A drone's body is a flat box: two plates 50 mm apart, closed by four side walls of one common section. This is the left wall, which also carries a folding antenna mast. Datum: centre of the wall's outer face, x along the wall toward the tail, z up.

- Fits between corner blocks 260.2 mm apart, its outer face flush with the plates' edges.
- Both plates are held by M3 screws at x = ±80, 10.5 mm inward, reaching 4 mm into the wall.
- The mast's bracket is held by M3 screws at x = -51 and -29, z = -15, also reaching 4 mm in.
- A bush for a 6 mm hole passes the antenna lead at x = -11, z = -2.
- The mast puts 5 N sideways, 260 mm above the datum.
- Up to 20 mm of depth inside.
- Rain and knocks.
- 100 a year, with four such walls in each.

Four walls share one section, so a single extrusion die makes all of them, and each wall then needs sawing, drilling in a jig and tapping. I use 6063, which extrudes cleanly. The section is a channel 50 mm high with a 4.2 mm web and two flanges 14 mm deep and 4 mm thick. The flanges give the plates a seat and hold the M3 threads 10.5 mm in, over the full 4 mm that the screws reach. The web takes the bracket's threads directly, so no nuts are needed inside the closed box.

Ten grooves, 1.2 mm deep, run along the outer face and leave 3 mm of web at their floors. I cut the wall to 260 mm, which leaves 0.2 mm between the corner blocks. The bracket's two threads and the 6 mm lead hole are the only things that set this wall apart, and one jig places them.

The part in build123d (millimetres):

```python
"""Mast wall."""

from functools import cache
from build123d import *

Y = Vector(0, 1, 0)
Z = Vector(0, 0, 1)
BOTH = (1, -1)
UP = (Align.CENTER, Align.CENTER, Align.MIN)
ARM_Z = 589
BODY_HALF = 196
BAND_H = 50
WALL_HALF, WALL_WEB, WALL_FLANGE, WALL_FLANGE_T = 130, 4.2, 14, 4
WALL_GROOVES, GROOVE_PITCH, GROOVE_W, GROOVE_DEEP = 10, 4.6, 2, 1.2
WALL_SCREW_X, WALL_SCREW_IN = 80, 10.5
MAST_AT = (BODY_HALF, -40, 590)
MAST_SCREWS = [(-11, -16), (11, -16)]
MAST_WIRE = (29, -3)
MAST_WIRE_HOLE = 6


def add_round(at, way, d, long, mode=Mode.ADD):
    with Locations(Plane(at, z_dir=way)):
        Cylinder(d / 2, long, align=UP, mode=mode)


def hole(at, way, d, deep):
    add_round(at, way, d, deep, Mode.SUBTRACT)


def outline(points, plane=Plane.XY, radius=0):
    with BuildSketch(plane) as sketch:
        Polygon(*points, align=None)
        if radius:
            fillet(sketch.vertices(), radius)
    return sketch.sketch


def wall_section():
    """(inward, up) from the middle of the ribbed face."""
    half, inner = BAND_H / 2, BAND_H / 2 - WALL_FLANGE_T
    points = [(0, -half), (WALL_FLANGE, -half), (WALL_FLANGE, -inner), (WALL_WEB, -inner), (WALL_WEB, inner), (WALL_FLANGE, inner), (WALL_FLANGE, half), (0, half)]
    for k in range(WALL_GROOVES):
        z = ((WALL_GROOVES - 1) / 2 - k) * GROOVE_PITCH
        points += [(0, z + GROOVE_W / 2), (GROOVE_DEEP, z + GROOVE_W / 2 - 0.3), (GROOVE_DEEP, z - GROOVE_W / 2 + 0.3), (0, z - GROOVE_W / 2)]
    return points


def wall(holes=()):
    with BuildPart() as piece:
        extrude(outline(wall_section(), Plane.YZ), amount=WALL_HALF, both=True)
        for s in BOTH:
            hole((s * WALL_SCREW_X, WALL_SCREW_IN, -BAND_H / 2), Z, 3, BAND_H)
        for x, z, d in holes:
            hole((x, 0, z), Y, d, WALL_WEB)
    return piece.part


MAST_WALL_HOLES = [(MAST_AT[1] + y, MAST_AT[2] - ARM_Z + z, d) for y, z, d in [*[(*at, 3) for at in MAST_SCREWS], (*MAST_WIRE, MAST_WIRE_HOLE)]]


@cache
def make_mast_wall():
    return wall(MAST_WALL_HOLES)


result = make_mast_wall()
```
